- Root fitting of a removable drone arm. Joint face at z = 0, z outward along the arm; 180 a year.
- Socket: bore 79 mm, 23 deep. A 4 mm key in it projects 2.8 mm inward from z = -27 to -11, at the top for clockwise propellers and at the bottom for the others. A second 4 x 4 x 16 key is to be fixed in this part, opposite the first.
- Clamping ring: its lip, bored 86.4 mm, pulls toward the body at z = 3 with 1.4 kN.
- Arm tube: carbon, 36 mm outside, with its axis 15 mm above the joint's.
- Fairing: 1 mm thick, 85 mm outside, with six M3 screws at z = 25.
- Connector plate: 76.4 x 2 mm, its arm-side face at z = -8 and its body-side face at z = -10 when seated. Power and signal leads go from it into the tube.
- Load: 64 N upward at z = 442.
- Rain must not pass the joint.

The load, 64 N at 442 mm, has to get from an off-centre tube into a round joint. The body is turned from aluminium 6061-T6, then milled for the tube's boss.

The boss is bored 36.3 mm and holds the tube from z = 6 to 29. Over those 23 mm the bond sees about 6 × 27,200 / (36 × 23²) = 8.6 MPa at its ends. The boss wall is 1.2 mm. It merges with the outer wall at the top and stands on two 1.2 mm ribs below; the three windows between save weight. A 1.5 mm shoulder stops the tube and leaves its bore open for the leads.

The nose is 78.9 mm across and 22 long. Its groove, 76.6 mm in diameter, squeezes a 1.5 mm O-ring by a fifth. Two slots 4.2 mm wide take the keys and end 1 mm short of that groove.

The 88.2 mm flange gives the ring's lip a bearing 0.7 mm wide, at about 7 MPa.

The part in FreeCAD (millimetres):

```python
"""Plug; -x is up. Of the two slots in its nose, one takes the socket's key; a key glued in the other keeps the arm out of the sockets for propellers that turn the other way."""

import math
import FreeCAD as App
import Part
from FreeCAD import Vector

GLUE = 0.15
LEAD_IN = 0.5
STUB_D = 85
THREAD_D = 90
PILOT_D = 79
PILOT_PLAY = 0.1
NOSE_L = 22
COUPLING_BORE = 74.6
SEAT_D = 76.6
PLUG_SEAT = -8
PLUG_L, FLANGE_D, FLANGE_T, FLANGE_CHAMFER = 29, 88.2, 3, 0.2
WAIST_D, WAIST = 79, (6, 20)
WEB_Z, BOSS_WALL, BOSS_RIB, BOSS_RIB_ANGLE, BOSS_SHOULDER, POCKET_CORNER = 4, 1.2, 1.2, 42, 1.5, 2.6  # the plug's boss, in which the spar is bonded
GROOVE_D, GROOVE = 76.6, (-5, -3)
ARM_SCREW_Z = 25
COUPLING_SCREWS = range(30, 360, 60)
KEY_W = 4
KEY_L = 16
KEY_PLAY = 0.2
TUBE_Z = 15
SPAR_D = 36
SPAR_START = 6
FAIRING = 1
ROOT_SPIGOT_D = STUB_D - 2 * (GLUE + FAIRING)
Z = Vector(0, 0, 1)


def polar(r, angle, at=(0, 0)):
    return at[0] + r * math.cos(math.radians(angle)), at[1] + r * math.sin(math.radians(angle))


def half_section(points):
    """A face of (radius, z) points, to revolve about Z."""
    corners = [Vector(r, 0, z) for r, z in points]
    return Part.Face(Part.makePolygon(corners + corners[:1]))


def block(xs, ys, zs):
    """A box between pairs of coordinates."""
    return Part.makeBox(*(abs(b - a) for a, b in (xs, ys, zs)), Vector(*(min(pair) for pair in (xs, ys, zs))))


def disc(r, at=(0, 0)):
    """A round face with its seam at -x, clear of the pockets."""
    centre = Vector(*at, 0)
    return Part.Face(Part.Wire(Part.makeCircle(r, centre))).rotated(centre, Z, 180)


def round_the_coupling(z, d, angles=COUPLING_SCREWS):
    """Places on a diameter of the coupling, each with its z pointing out."""
    return [App.Placement(Vector(*polar(d / 2, a), z), App.Rotation(Z, Vector(*polar(1, a), 0))) for a in angles]


PLUG_TAPS = round_the_coupling(ARM_SCREW_Z, ROOT_SPIGOT_D)


def pierce(part, holes, depth=4):
    """Drills the listed holes through a thin wall of the part."""
    return part.cut([Part.makeCylinder(d / 2, depth + 1, Vector(0, 0, -depth)).transformed(place.toMatrix()) for place, d in holes])


NOSE_R = (PILOT_D - PILOT_PLAY) / 2
PLUG_OUTSIDE = [(NOSE_R - LEAD_IN, -NOSE_L), (NOSE_R, 3 * LEAD_IN - NOSE_L), (NOSE_R, 0), (FLANGE_D / 2, 0), (FLANGE_D / 2, FLANGE_T - FLANGE_CHAMFER),
                (FLANGE_D / 2 - FLANGE_CHAMFER, FLANGE_T), (ROOT_SPIGOT_D / 2, FLANGE_T), (ROOT_SPIGOT_D / 2, PLUG_L - LEAD_IN), (ROOT_SPIGOT_D / 2 - LEAD_IN, PLUG_L)]
PLUG_INSIDE = [(SEAT_D / 2, -NOSE_L), (SEAT_D / 2, PLUG_SEAT), (COUPLING_BORE / 2, PLUG_SEAT), (COUPLING_BORE / 2, WEB_Z)]
BOSS_AT, BOSS_BORE = (-TUBE_Z, 0), SPAR_D + 2 * GLUE


def plug_pockets(inset):
    """The three windows round the plug's boss, that far inside their walls."""
    pockets = disc(SEAT_D / 2 - inset).cut(disc(BOSS_BORE / 2 + BOSS_WALL + inset, BOSS_AT))
    width = BOSS_RIB + 2 * inset
    for angle in (-BOSS_RIB_ANGLE, BOSS_RIB_ANGLE):
        rib = Part.makePlane(SEAT_D, width, Vector(BOSS_AT[0], BOSS_AT[1] - width / 2, 0))
        pockets = pockets.cut(rib.rotated(Vector(*BOSS_AT, 0), Z, angle))
    return pockets.Faces


plug = half_section([*PLUG_OUTSIDE, (0, PLUG_L), (0, WEB_Z), *PLUG_INSIDE[::-1]]).revolve(Vector(0, 0, 0), Z, 360)
for d, (start, end) in ((GROOVE_D, GROOVE), (WAIST_D, WAIST)):
    ring = half_section([(d / 2, start), (THREAD_D / 2, start), (THREAD_D / 2, end), (d / 2, end)])
    plug = plug.cut(ring.revolve(Vector(0, 0, 0), Z, 360))

for face in plug_pockets(POCKET_CORNER):
    pocket = face.makeOffset2D(POCKET_CORNER).extrude(Vector(0, 0, PLUG_L - FLANGE_T))
    plug = plug.cut(pocket.translated(Vector(0, 0, FLANGE_T)))

plug = plug.cut(Part.makeCylinder(BOSS_BORE / 2 - BOSS_SHOULDER, PLUG_L - FLANGE_T, Vector(*BOSS_AT, FLANGE_T)))
plug = plug.cut(Part.makeCylinder(BOSS_BORE / 2, PLUG_L - SPAR_START, Vector(*BOSS_AT, SPAR_START)))
plug = plug.cut(Part.makeCone(BOSS_BORE / 2, BOSS_BORE / 2 + LEAD_IN, LEAD_IN, Vector(*BOSS_AT, PLUG_L - LEAD_IN)))

plug = plug.cut(block((-FLANGE_D / 2, FLANGE_D / 2), (-(KEY_W + KEY_PLAY) / 2, (KEY_W + KEY_PLAY) / 2), (-NOSE_L, KEY_L - NOSE_L)))
plug = pierce(plug, [(place, 3) for place in PLUG_TAPS], 4)

result = plug
Part.show(result)
```
